- Upper shell of one body of a twin-body pool cleaner. The same part serves both bodies, one turned half round.
- Datum: body centre at floor level; x along the rollers (+x outward), y travel, z up. Millimetres.
- Base frame: rim 296 x 262, top at z 132. Its four lugs, for 4.2 screws from below, have top faces at z 116, x ±152.2, y ±74.
- Roof centre, z 266: 70 outlet duct with a 92 flange; four M4 and four 3.5 screws alternate on an 80 circle. A 2 kg pump hangs there.
- Outer end: handle bracket, M5 at y ±33, z 234.5 and y 0, z 193; 225 N upward.
- Inner end: M8 at y ±50, z 229; 25 lead hole at z 224.
- Round the skirt: outward, the track, from x 155, and its drive pulley, up to z 122.5 at y 0; the side plate's hood, from x 188 at y 0 and x 162 at y ±90. Inward, the twin shell, centred at x -356.
- Roof: M6 grip screw at x -119.5, 225 N; 20 cable hole at (-85, 20).
- Hung parts: 4.2 screws at z 233, at (-85, 3), (-85, 37), (-55, -47), (76, ±45).
- Shield the 88 brushes at y ±146, z 44.
- Chlorine, sun; 3,000 a year.

The shell must carry a pump and two lifting points, stand in the sun, and fit either body. ASA keeps its strength outdoors, and 3,000 a year pay for an injection mould.

The wall is about 3 mm. The ends lean 1° and the front and rear 9°, so the shell leaves a mould that parts along the skirt's edge. The holes in the end walls lie across that draw; they are drilled in a jig, which saves slides. The cable and grip holes are drilled in the same way.

The roof is domed to a 1,200 radius, with flat seats for outlet, cable and grip. Under the grip's seat a 25 mm washer spreads 225 N over 456 mm², or 0.5 MPa. Long drafted bosses bring the hung parts' screws down to z 233. Four more meet the frame's lugs, and flats on them locate the shell sideways with about 0.1 mm a side. Visors reach out to y 179 over the brushes. The brushes' outer 11 mm, to y 190, stays uncovered, so that they meet a pool wall before the shell does.

The model, in CadQuery:

```python
"""Housing."""

import math
import cadquery as cq

WALL = 3
DRAFT = 1
SEAT_DRAFT = 0.6
BODY_X = 178  # from the cleaner's middle to the middle of each body
BODY_HALF = 148
M4_HOLE = 4.5
M5_HOLE = 5.5
M6_HOLE = 6.6
M8_HOLE = 8.5
SMALL_PILOT = 2.8
LARGE_PILOT = 3.4
BOSS_D = 9
LEDGE_Z, ROOF_Z, ROOF_R = 135, 266, 1200
TOWER_Y, PANEL_Y = 131, 76
FRONT_LEAN, WING_ANGLE = 9, 7
CORNER_R, ROOF_EDGE_R = 13, 7
SHOULDER_X, SHOULDER_Z, SHOULDER_SHIFT, SHOULDER_INSET, SHOULDER_R = 104, 231, 50, 4, 10
RECESSES = ((92, 200, 4), (44, 216, 21))  # front panel and scoop: half width, foot, further lean
SCOOP_LEDGE, SCOOP_R, PANEL_STEP, EAVE_EDGE_R = 3, 7, 1, 2.5
OVAL_Z, OVAL_SIZE, OVAL_DEPTH = 178, (76, 33), 0.5
EAVE_X, EAVE_Y, EAVE_BULGE, EAVE_DRAFT = 157, 141, 174, 3
VISOR_X = 138
VISOR = ((137, LEDGE_Z), (165, 107), (179, 100))
HEM = ((0, 126), (PANEL_Y, 117), (112, 112), (150, 96))  # lower edge of the skirt
OUTLET_HOLE, OUTLET_PAD = 70, 96
LUG_X, LUG_Y, LUG_Z = 152.2, 74, 116  # under the eaves, where a driver passes up between wall and track
GRIP_PITCH = 117
GRIP_Z = 256.5
GRIP_SEAT_D = 32
ENTRY = (-85, 20)
ENTRY_Z = 264.5
ENTRY_HOLE = 20
CROSSING_Z, CROSSING_HOLE = 224, 25  # a plug passes beside a lead
SPACER_Y = 50
SPACER_Z = 229
HANGER_Z = 233  # foot of the bosses under the roof
HOLDER_SCREWS, FLOAT_SCREWS = ((-85, 3), (-55, -47), (-85, 37)), ((76, -45), (76, 45))
FRAME_TOP = LEDGE_Z - WALL
BRACKET_Z = 212
BRACKET_SCREWS = ((-33, 22.5), (33, 22.5), (0, -19))
POST_R = 40
SIGNS = (-1, 1)
LUGS = [(a * LUG_X, b * LUG_Y) for a in SIGNS for b in SIGNS]
GRIP_AT = (GRIP_PITCH / 2 - BODY_X, 0)


def tan(degrees):
    return math.tan(math.radians(degrees))


def polar(radius, degrees):
    return radius * math.cos(math.radians(degrees)), radius * math.sin(math.radians(degrees))


def ring_of(radius, count, start=0):
    return [polar(radius, start + 360 * k / count) for k in range(count)]


def mirrored(points):
    """The points of a right half, followed by their twins in the left half."""
    return [*points, *((-a, b) for a, b in reversed(points) if a)]


def half_turn(piece):
    return piece.rotate((0, 0, 0), (0, 0, 1), 180)


def outline(points, z):
    """A level closed outline."""
    return cq.Wire.makePolygon([cq.Vector(x, y, z) for x, y in points], close=True)


def slab(plane, points, reach):
    """A prism that reaches equally far to both sides of a plane."""
    return cq.Workplane(plane).workplane(offset=-reach).polyline(points).close().extrude(2 * reach)


def rounded_box(half_x, half_y, radius, z, height, angle=SEAT_DRAFT):
    """A box with round corners that narrows by the angle as it rises from z."""
    plan = cq.Sketch().rect(2 * half_x, 2 * half_y).vertices().fillet(radius)
    return cq.Workplane("XY", origin=(0, 0, z)).placeSketch(plan).extrude(height, taper=angle)


def boss(d, length, spots, angle=SEAT_DRAFT, down=False):
    """Drafted round bosses, d across where they start; a negative angle widens them from there."""
    cone = cq.Solid.makeCone(d / 2, d / 2 - length * tan(angle), length)
    if down:
        cone = cone.rotate(cq.Vector(0, 0, 0), cq.Vector(1, 0, 0), 180)
    return cq.Workplane("XY").pushPoints(spots).eachpoint(lambda at: cone.moved(at))


def roof_ball(radius, shift):
    """The ball whose top is the roof; its poles and seam lie away from the housing."""
    return (
        cq.Workplane("XY")
        .sphere(radius)
        .rotate((0, 0, 0), (0, 0, 1), -90)
        .rotate((0, 0, 0), (1, 0, 0), 90)
        .translate((-shift, 0, ROOF_Z - ROOF_R))
    )


def panel_x(z):
    """Outer face of a housing's end panel."""
    return BODY_HALF - (z - LEDGE_Z) * tan(DRAFT)


def on_panel(z, end=1):
    """A plane on the outer (1) or inner (-1) end panel, its z pointing out of the housing."""
    return cq.Plane(origin=(end * panel_x(z), 0, z), xDir=(0, end, 0), normal=(end, 0, tan(DRAFT)))


def tower_plan(z, wall, inset):
    end = panel_x(z) - PANEL_STEP - wall
    front = TOWER_Y - (z - LEDGE_Z) * tan(FRONT_LEAN) - wall - inset
    corner = end - (front - PANEL_Y) * tan(WING_ANGLE + inset)
    return outline(mirrored([(corner, -front), (end, -PANEL_Y), (end, PANEL_Y), (corner, front)]), z)


def domed_tower(wall, inset, shift, edge_radius, foot):
    tower = cq.Solid.makeLoft([tower_plan(z, wall, inset) for z in (foot, ROOF_Z + 5)], True)
    return (
        cq.Workplane(obj=tower)
        .edges()
        .filter(lambda e: abs(e.tangentAt(0).z) > 0.9 and abs(e.Center().y) > PANEL_Y + 1)
        .fillet(CORNER_R - wall)
        .intersect(roof_ball(ROOF_R - wall, shift))
        .faces("%SPHERE")
        .edges()
        .fillet(edge_radius - wall)
    )


def end_panel(wall, foot):
    """The raised band that runs up an end wall and over its shoulder."""
    sections = []
    for z in (foot, ROOF_Z + 5):
        half = PANEL_Y - 3 - wall - (z - LEDGE_Z) * tan(DRAFT)
        root, end = SHOULDER_X - 10, panel_x(z) - wall
        sections.append(outline([(root, -half), (end, -half), (end, half), (root, half)], z))
    return (
        cq.Workplane(obj=cq.Solid.makeLoft(sections, True))
        .intersect(roof_ball(ROOF_R + PANEL_STEP / 2 - wall, SHOULDER_SHIFT))
        .faces("%SPHERE")
        .edges(">X")
        .fillet(SHOULDER_R + PANEL_STEP / 2 - wall)
    )


def front_recess(half, foot, lean, wall, ledge=0):
    """A wedge that leans further back than the front wall; with a ledge it ends in a step with round corners."""
    start = TOWER_Y - (foot - LEDGE_Z) * tan(FRONT_LEAN) - wall - ledge
    sections = []
    for z in (foot - (wall if ledge else 20), ROOF_Z + 10):
        back, width = start - (z - foot) * tan(FRONT_LEAN + lean), half + wall + (z - foot) * tan(3)
        sections.append(outline(mirrored([(width, back), (width + 40 * tan(20), back + 40)]), z))
    wedge = cq.Workplane(obj=cq.Solid.makeLoft(sections, True))
    if ledge:
        wedge = wedge.faces("<Z").edges().filter(lambda e: abs(e.Center().x) > 1).fillet(SCOOP_R + wall)
    return wedge


def shoulder_notch(wall):
    x, z = SHOULDER_X - wall, SHOULDER_Z - wall
    points = [(x, z), (x + 90, z - 90 * tan(8)), (x + 90, z + 70), (x - 70 * tan(4), z + 70)]
    return slab("XZ", points, TOWER_Y).edges("|Y").fillet(9 + wall)


def below_hem():
    """All that lies under the skirt's lower edge."""
    left = [(-y, z) for y, z in HEM]
    far = 2 * VISOR[-1][0]
    return (
        cq.Workplane("YZ", origin=(-2 * BODY_HALF, 0, 0))
        .moveTo(*left[3])
        .threePointArc(left[2], left[1])
        .threePointArc(HEM[0], HEM[1])
        .threePointArc(HEM[2], HEM[3])
        .lineTo(far, HEM[-1][1])
        .lineTo(far, 0)
        .lineTo(-far, 0)
        .lineTo(-far, HEM[-1][1])
        .close()
        .extrude(4 * BODY_HALF)
    )


def housing_form(wall):
    """The housing as a solid, wall inside its outer skin."""
    top, foot = LEDGE_Z - wall, HEM[-1][1] - 10 - wall
    spread = (top - foot) * tan(EAVE_DRAFT)

    shoulder = (
        domed_tower(wall, SHOULDER_INSET, SHOULDER_SHIFT, SHOULDER_R, SHOULDER_Z - 25)
        .intersect(cq.Workplane("YZ", origin=(SHOULDER_X - 10, 0, 0)).rect(400, 800).extrude(200))
        .union(end_panel(wall, top - 2))
    )

    visor = (
        cq.Workplane("YZ", origin=(-BODY_HALF, 0, 0))
        .polyline(mirrored([*VISOR, (VISOR[-1][0] + 40 * tan(EAVE_DRAFT), VISOR[-1][1] - 40)]))
        .close()
    )
    if wall:
        visor = visor.offset2D(-wall, "intersection")
    half = VISOR_X - wall
    visor = visor.extrude(2 * BODY_HALF).intersect(
        slab("XZ", mirrored([(half + tan(8), top - 1), (half + (top - foot) * tan(8), foot)]), 200)
    )

    # the bulge lies between two wide cones, one for each end
    root, tip, half = EAVE_X + 5 - wall + spread, EAVE_BULGE - wall + spread, PANEL_Y - wall + spread
    radius = (half**2 + (tip - root) ** 2) / (2 * (tip - root))
    left_end = cq.Workplane(
        obj=cq.Solid.makeCone(radius, radius - spread, top - foot, cq.Vector(radius - tip, 0, foot))
    )
    bulge = (
        slab("YZ", mirrored([(half, foot), (half - spread, top)]), 200)
        .intersect(left_end)
        .intersect(half_turn(left_end))
    )
    eave = rounded_box(
        EAVE_X - wall + spread, EAVE_Y - wall + spread, 9 - wall + spread, foot, top - foot, EAVE_DRAFT
    )
    if wall < EAVE_EDGE_R:
        bulge = bulge.faces(">Z").edges().filter(lambda e: abs(e.Center().x) > 1).fillet(EAVE_EDGE_R - wall)
        eave = eave.faces(">Z").edges().fillet(EAVE_EDGE_R - wall)
    eave = eave.union(bulge)

    form = domed_tower(wall, 0, 0, ROOF_EDGE_R, top - 2)
    cutters = [front_recess(*recess, wall, ledge) for recess, ledge in zip(RECESSES, (0, SCOOP_LEDGE))]
    for cutter in (*cutters, shoulder_notch(wall)):
        form = form.cut(cutter).cut(half_turn(cutter))
    form = form.union(shoulder).union(half_turn(shoulder))
    for at, z, d in (((0, 0), ROOF_Z, OUTLET_PAD), (ENTRY, ENTRY_Z, 33), (GRIP_AT, GRIP_Z, GRIP_SEAT_D)):  # flat seats
        form = form.union(boss(d - 2 * wall, 15, [(*at, z - wall)], -3, down=True))
    return form.union(eave).union(visor)


def label_oval():
    """The shallow field on the front wall."""
    face = cq.Plane(
        origin=(0, TOWER_Y - (OVAL_Z - LEDGE_Z) * tan(FRONT_LEAN), OVAL_Z),
        xDir=(1, 0, 0),
        normal=(0, 1, tan(FRONT_LEAN)),
    )
    return (
        cq.Workplane(face)
        .workplane(offset=-OVAL_DEPTH)
        .ellipse(OVAL_SIZE[0] - 4, OVAL_SIZE[1] - 4)
        .workplane(offset=2 * OVAL_DEPTH)
        .ellipse(OVAL_SIZE[0] + 4, OVAL_SIZE[1] + 4)
        .loft(ruled=True)
    )


def housing_holes():
    """Holes that are drilled after moulding: the plane on the outer face, the spots on it, and the diameter."""
    return [
        (on_panel(BRACKET_Z), BRACKET_SCREWS, M5_HOLE),
        (on_panel(SPACER_Z, -1), [(s * SPACER_Y, 0) for s in SIGNS], M8_HOLE),
        (on_panel(CROSSING_Z, -1), [(0, 0)], CROSSING_HOLE),
        (cq.Plane.XY(origin=(*ENTRY, ENTRY_Z)), [(0, 0)], ENTRY_HOLE),
        (cq.Plane.XY(origin=(*GRIP_AT, GRIP_Z)), [(0, 0)], M6_HOLE),
    ]


def housing_moulding():
    lugs = [(*at, LUG_Z) for at in LUGS]
    hangers = [(*at, HANGER_Z) for at in HOLDER_SCREWS + FLOAT_SCREWS]
    posts = ring_of(POST_R, 4, 45)
    bosses = (
        cq.Workplane("XY")
        .union(boss(BOSS_D - 0.6, LEDGE_Z - LUG_Z, lugs, -SEAT_DRAFT))
        .union(boss(BOSS_D - 0.6, ROOF_Z - HANGER_Z, hangers, -SEAT_DRAFT))
        .union(boss(7.4, 11, [(*at, ROOF_Z - 11) for at in posts], -SEAT_DRAFT))
        .intersect(housing_form(WALL / 2))
        .cut(rounded_box(BODY_HALF + 0.25, PANEL_Y + 10, 1, LUG_Z, FRAME_TOP - LUG_Z))  # flats that locate it on the frame
    )
    oval = label_oval()
    return (
        housing_form(0)
        .cut(housing_form(WALL))
        .cut(below_hem())
        .union(bosses)
        .cut(oval)
        .cut(half_turn(oval))
        .cut(boss(LARGE_PILOT + 0.1, 14.5, lugs))
        .cut(boss(LARGE_PILOT + 0.2, 26.3, hangers))
        .cut(boss(OUTLET_HOLE + 0.1, WALL + 2, [(0, 0, ROOF_Z + 1)], down=True))
        .cut(
            cq.Workplane("XY", origin=(0, 0, ROOF_Z + 1))
            .pushPoints(ring_of(POST_R, 4))
            .circle(M4_HOLE / 2)
            .extrude(-(WALL + 2))
        )
        .cut(boss(SMALL_PILOT + 0.13, 12, [(*at, ROOF_Z + 1) for at in posts], down=True))
    )


housing = housing_moulding()
for plane, spots, d in housing_holes():
    housing = housing.cut(cq.Workplane(plane).pushPoints(spots).cylinder(2 * WALL + 1, d / 2))

result = housing
```
